Design the central shaft of a 9:1 planetary gearbox with an 88-tooth fixed ring, which takes 4.4 N·m continuously and 13.3 N·m at peak from a motor at up to 1,800 rpm, in grease. From its rear end, the first 10 mm sit in an aluminium rotor disc, in a toothed bore of Ø9 that can be broached to suit; from 11.25 to 24.25 mm it drives three planets with 39 teeth, module 0.7, profile shift 0.25, on axes 17.93 mm from its own; and from 28 to 34 mm it runs in a ball bearing with an 8 mm bore. The yearly need is 4,000.

A ratio of 9 with 88 ring teeth gives 88/8 = 11 teeth. So few would be undercut without a profile shift of at least (17 − 11)/17 = 0.35; a shift of 0.42 avoids that and also brings the mesh to 17.93 mm.

Gear and shaft are one piece of 16MnCr5, hobbed and carburised, with the journal ground afterwards. The flanks bear an estimated 1,920 MPa at peak, which calls for a hard case. Twist at the Ø6.54 tooth root is 16 × 13,300/(π × 6.54³) = 242 MPa.

The same teeth run on to the rear end, so one hobbing cut makes gear and spline. Over the last 10 mm their tips are turned from Ø9.55 down to Ø9.02, which centres the shaft in the disc with a light press.

In front, a Ø6.4 neck lies below the tooth roots and a taper follows, where the hob runs out. The journal is Ø8.005, a light press in the bearing. The centre hole in its end is a 60° cone, Ø2.4 at its mouth, with a Ø1 pilot hole that ends 2.5 mm below the end face. In a plain 90° cone of that width, only 1.2 mm deep, a 60° centre would stand on its point. Here the point reaches 1.2/tan 30° = 2.08 mm at most, and stays 0.42 mm clear of the floor.

CAD program (CadQuery, mm):

```python
"""Sun gear. One hardened shaft from the rotor's spline to the journal in the flange centre. It goes in before the planets."""

import math
import cadquery as cq

PRESS = 0.02  # a shaft is this much larger than its hole
RING_PRESS = 0.01  # the same on the rings of bearings; the small inner ring on the sun's journal takes half
BREAK = 0.3
LEAD_IN = 0.5
OUT_W = 8
NOSE_BORE = 8
NOSE_W = 6
TAIL_W = 5
PLATE_RIM = 5
RECESS_DEPTH = 2.5
SEAT_LIP_T = 2
SEAT_DEPTH = RECESS_DEPTH + OUT_W
PLATE_H = SEAT_DEPTH + SEAT_LIP_T
HUB_COLLAR_DEPTH = 10
DRUM_H = 33.5
NECK_H = 7.7
COVER_H = 5.8
MODULE, PRESSURE_ANGLE, THINNING = 0.7, 20, 0.025
SUN_TEETH = 11
SUN_SHIFT = 0.42
SUN_TIP_D = 9.55
RING_W = 13.5
SPLINE_D = 9
SPLINE_L = 10
SUN_NECK_D, SUN_NECK_L, SUN_TAPER_L = 6.4, 2.3, 1.7  # the hob runs out between teeth and journal
CENTRE_HOLE_D, CENTRE_PILOT_D, CENTRE_DEPTH = 2.4, 1, 2.5  # the pilot hole keeps the point of a 60 degree centre free
FLANGE_PROUD = 1
NOSE_DEPTH = 4
STACK = 17
DISC_T = 2
DISC_H = 7
Z_DRUM = COVER_H + NECK_H
Z_LAND = Z_DRUM + DRUM_H + PLATE_RIM
Z_FLANGE = Z_LAND + FLANGE_PROUD
Z_RING = Z_LAND - PLATE_H - RING_W
Z_NOSE = Z_FLANGE - NOSE_DEPTH - NOSE_W
Z_STACK = Z_LAND - HUB_COLLAR_DEPTH - STACK
Z_DISC = Z_STACK - DISC_H
Z_TAIL = Z_DISC + DISC_T
Z_SUN = Z_TAIL + TAIL_W - SPLINE_L
SUN_L, SUN_TEETH_L = Z_NOSE + NOSE_W - Z_SUN, Z_RING + RING_W - Z_SUN


def polar(radius, angle):
    return radius * math.cos(math.radians(angle)), radius * math.sin(math.radians(angle))


def chamfered(*corners):
    """Points of a half section from its corners, (diameter, z) or (diameter, z, chamfer)."""
    spots, points = [cq.Vector(corner[0] / 2, corner[1]) for corner in corners], []
    for k, (corner, spot) in enumerate(zip(corners, spots)):
        neighbours = spots[k - 1], spots[(k + 1) % len(spots)]
        points += [spot + (other - spot).normalized() * corner[2] for other in neighbours] if len(corner) > 2 else [spot]
    return [(point.x, point.y) for point in points]


def flank(module, teeth, shift, thinning, from_d, to_d, steps=4):
    """An involute flank as (radius, degrees from the middle of the tooth)."""
    alpha = math.radians(PRESSURE_ANGLE)
    base = module * teeth * math.cos(alpha)
    half = (math.pi / 2 + 2 * shift * math.tan(alpha) - thinning / module) / teeth + math.tan(alpha) - alpha
    first, last = (math.sqrt(max(d / base, 1) ** 2 - 1) for d in (from_d, to_d))
    rolls = [first + (last - first) * k / steps for k in range(steps + 1)]
    return [(base / 2 * math.hypot(1, roll), math.degrees(half - roll + math.atan(roll))) for roll in rolls]


def spur_outline(module, teeth, shift, thinning, tip_d):
    """A spur gear with round roots and a tooth on +X."""
    root_d, step = module * (teeth - 2.5 + 2 * shift), 360 / teeth
    side = flank(module, teeth, shift, thinning, root_d + 0.4 * module, tip_d)
    gear = cq.Workplane("XY").moveTo(*polar(side[0][0], -side[0][1]))
    for k in range(teeth):
        middle = k * step
        rising = [polar(r, middle - angle) for r, angle in side]
        falling = [polar(r, middle + angle) for r, angle in reversed(side)]
        gear = (
            gear.spline(rising[1:], includeCurrent=True)
            .threePointArc(polar(tip_d / 2, middle), falling[0])
            .spline(falling[1:], includeCurrent=True)
            .threePointArc(polar(root_d / 2, middle + step / 2), polar(side[0][0], middle + step - side[0][1]))
        )
    return gear.close()


JOURNAL_D, JOURNAL_Z = NOSE_BORE + RING_PRESS / 2, SUN_TEETH_L + SUN_NECK_L + SUN_TAPER_L


def sun_section(stock=0):
    """Journal, neck, gear and spline; `stock` is left on the journal for grinding."""
    journal_d, spline_d = JOURNAL_D + stock, SPLINE_D + PRESS
    return chamfered(
        (0, SUN_L), (journal_d, SUN_L, BREAK), (journal_d, JOURNAL_Z), (SUN_NECK_D, SUN_TEETH_L + SUN_NECK_L), (SUN_NECK_D, SUN_TEETH_L),
        (SUN_TIP_D, SUN_TEETH_L, BREAK), (SUN_TIP_D, SPLINE_L), (spline_d, SPLINE_L), (spline_d, 0, LEAD_IN), (0, 0))


gear = spur_outline(MODULE, SUN_TEETH, SUN_SHIFT, THINNING, SUN_TIP_D + 0.1).extrude(SUN_TEETH_L)
gaps = cq.Workplane("XY").circle(SUN_TIP_D).extrude(SUN_TEETH_L).cut(gear)

sun = (
    cq.Workplane("XZ")
    .polyline(sun_section())
    .close()
    .revolve(360, (0, 0), (0, 1))
    .cut(gaps)
    .faces(">Z")
    .workplane(origin=(0, 0, SUN_L))
    .cskHole(CENTRE_PILOT_D, CENTRE_HOLE_D, 60, depth=CENTRE_DEPTH)
)

result = sun
```
